Two clear plastic guards meet at a right angle outside a robot cell: an upright end pane, and a level hood that starts 10 mm away from it. This block ties them together so that the gap can't be pulled open. Take the line where the pane's outer face would meet the hood's underside as the datum. The pane's hole is 10 mm below it; the hood's hole is 21 mm out from the pane and 20 mm further along. Both panes are 6 mm thick and take M6 × 16 screws with 18 mm washers. It only has to resist a hand's push, and it is rinsed. 80 are needed a year.

The block needs two flat faces at a right angle and one thread in each. A piece sawn from flat stainless bar, 30 × 20 × 40 mm, has both faces already. A folded angle would need weld nuts to give the same thread length.

The two M6 threads cross at right angles. They are set 20 mm apart along the 40 mm width, so the drills never meet and both can go right through, which lets rinse water out. The screws reach 8.4 mm into the steel.

The 30 mm length reaches past the hood's hole by 9 mm, so the washer clamps the hood against solid metal. The 20 mm height puts the pane's hole at mid-height. Tumbling breaks the sawn edges so that they don't score the panes.

CAD program (CadQuery, mm):

```python
"""Pane block, from its middle: x points out from the pane, y down, z along the pane. The datum line lies at x = -15, y = -10."""

import cadquery as cq

PANE_BLOCK = (30, 20, 40)

long, high, wide = PANE_BLOCK

# Where its screws sit: on the pane, and on the hood.
block = (
    cq.Workplane("XY")
    .box(long, high, wide)
    .faces("<X")
    .workplane(origin=(0, 0, wide / 4))
    .hole(2 * 3)
    .faces("<Y")
    .workplane(origin=(long / 2 - 9, 0, -wide / 4))
    .hole(2 * 3)
)

result = block
```
